- Foot of a piston paint pump: it holds the inlet valve and connects the suction line.
- Datum: the pump cylinder's lower end face, up positive. The cylinder has a 38 mm spigot with an O-ring at +6 and an M42 x 1.5 thread from +14 to +31 mm. Its 50 mm collar starts at +35 mm. It is of 304 stainless.
- Loose valve parts, from below: a sealing washer 28 x 14 x 1, a carbide seat 28 x 14 x 5, a 19 mm ball, and a stop cup 24 mm tall. The cup is 28 mm across, with a top flange 37.7 x 3 mm.
- The valve must come apart for cleaning without a press.
- Suction swivel below: G1 female thread.
- Pressure 228 bar, pulsing, relieved at 250.
- Water-based and solvent paint. 2,000 a year.

Paint under pressure calls for stainless, and everything but the spanner flats is round, so this is turned from 304 bar.

The bore steps down from the top: the M42 thread, then 38.1 mm for the O-ring and the cup's flange, then 28.2 mm for seat and cup, then a 14 mm passage. The floor for the washer is at -30 mm, exactly the height of washer, seat and cup together. The ledge under the flange is cut 0.5 mm deeper than the flange needs. Screwing the housing up therefore clamps the whole stack between cylinder and floor, and unscrewing it frees the seat by hand. The top ends at +34 mm, 1 mm short of the cylinder's collar, so the stack is gripped first. Both threads are of 304 and can seize on each other, so the M42 thread gets anti-seize paste at every assembly, also after each cleaning. It lies above the O-ring, which keeps the paste out of the paint.

A chamfer leads the O-ring past the thread's end. Outside, the body tapers toward the G1 thread. Where the 38.1 mm bore begins it is 50.4 mm across, so the hoop stress is 22.8 x (25.2² + 19.05²)/(25.2² - 19.05²) = 84 MPa, against 137 for two thirds of yield. Four flats, 56 mm across, take the spanner.

The part in FreeCAD (millimetres):

```python
"""Intake housing."""

import FreeCAD as App
import Part
from FreeCAD import Vector

G1 = (33.25, 2.309)
SEAL_D = 38
LEAD_IN = (1, 2)  # the chamfer that a seal is pushed through: radial, long
PUMP_THREAD = 42  # 304 on 304: anti-seize paste at every assembly
SEATS = ((28, 14, 5), (13, 8, 4))
INTAKE = [(0, -56), (15, -56), (G1[0] / 2, -54), (G1[0] / 2, -42), (14.7, -40), (14.7, -36), (19, -36), (27, 6), (27, 14), (31, 18), (31, 30), (28, 34), (0, 34)]
INTAKE_FLATS = 56
INTAKE_THREAD_Z = 12
SEAT_Z = -24
STOP_T = 3
SEAT_BORE = SEATS[0][0] + 0.2
SEAT_FLOOR = SEAT_Z - SEATS[0][2] - 1
STOP_FLOOR = -STOP_T - 0.5


def bore(z, d, depth):
    """A hole about z that starts at height z and runs up."""
    return Part.makeCylinder(d / 2, depth, Vector(0, 0, z))


def turned(profile):
    """Revolves corners (radius, z) about z."""
    points = [Vector(r, 0, z) for r, z in profile]
    face = Part.Face(Part.makePolygon(points + points[:1]))
    return face.revolve(Vector(0, 0, 0), Vector(0, 0, 1), 360)


def lead_in(z, d):
    return turned([(0, z - LEAD_IN[1]), (d / 2, z - LEAD_IN[1]), (d / 2 + LEAD_IN[0], z), (0, z)])


# turned by 45 degrees so that the seam lies under a flat and splits no face
housing = turned(INTAKE)
housing.rotate(Vector(0, 0, 0), Vector(0, 0, 1), 45)
housing = housing.cut(bore(-56, SEATS[0][1], 56))
for z, d in ((SEAT_FLOOR, SEAT_BORE), (STOP_FLOOR, SEAL_D + 0.1), (INTAKE_THREAD_Z, PUMP_THREAD)):
    housing = housing.cut(bore(z, d, 70))
housing = housing.cut(lead_in(INTAKE_THREAD_Z, SEAL_D + 0.1))

flats = []
for angle in (45, 135, 225, 315):
    flat = Part.makeBox(10, 40, 24, Vector(INTAKE_FLATS / 2, -20, 13))
    flat.rotate(Vector(0, 0, 0), Vector(0, 0, 1), angle)
    flats.append(flat)

result = housing.cut(flats)
Part.show(result)
```
